- Closes the battery window under a walking robot, and carries the battery. Users open it between lessons with a hand tool.
- Datum: centre of the window, on the underside of the belly plate; x rearward, mm.
- Window: 155.5 × 36. M3 threads in the plate at (-64.25, ±24) and (40.75, ±24).
- Battery: 105 × 34 × 25, 195 g, centred at x = -24.25. It lies on 3 mm foam stuck to this part and squeezed to 2.2, and more foam presses from above.
- Other screw heads, 5.7 across, stand under the plate at (-24.25, ±30) and (-5.25, ±30), and must stay reachable.
- The floor is 49 below the plate, and the door should take little of that.
- 500 a year, dry rooms.

The pack weighs only 2 N and its foam spreads the push, so a flat laser-cut plate of 1.52 mm 5052 is enough. With no bends it takes 1.5 mm of ground clearance, plus the screw heads.

The door overlaps the window by 4 mm all round, which makes it 163.5 × 44 mm. Its screws lie 24 mm from the centreline, outside that edge. A plate wide enough to take them in would cover the neighbouring screw heads at 30 mm. Instead, four round ears of 6 mm radius reach out to the screws and leave those heads free.

The holes are 3.4 mm, plain clearance for M3, because nothing is folded between them. The corners are rounded to 5 mm, since hands handle the part often.

The part in CadQuery (millimetres):

```python
"""Battery door. x = 0 lies 15.75 rearward of the window's centre; z = 0 is the door's underside, and its top lies against the belly plate."""

import cadquery as cq

THIN = 1.52
M3_CLEAR = 3.4
BATTERY_X = -40
BATTERY = (105, 34, 25)
BATTERY_PLAY = 2
BAY_TO = 62  # the window runs on behind the pack, with room for two fingers at its plug
DOOR_LAP, DOOR_R, EAR_R = 4, 5, 6
DOOR_HOLES = [(x, y) for x in (-80, 25) for y in (-24, 24)]
BAY_FROM, BAY_W = BATTERY_X - (BATTERY[0] + BATTERY_PLAY) / 2, BATTERY[1] + BATTERY_PLAY
BAY_X, BAY_L = (BAY_FROM + BAY_TO) / 2, BAY_TO - BAY_FROM

ears = cq.Workplane("XY").pushPoints(DOOR_HOLES).circle(EAR_R).extrude(THIN)
holes = cq.Workplane("XY").pushPoints(DOOR_HOLES).circle(M3_CLEAR / 2).extrude(THIN)

door = (
    cq.Workplane("XY")
    .center(BAY_X, 0)
    .rect(BAY_L + 2 * DOOR_LAP, BAY_W + 2 * DOOR_LAP)
    .extrude(THIN)
    .edges("|Z")
    .fillet(DOOR_R)
    .union(ears)
    .cut(holes)
)

result = door
```
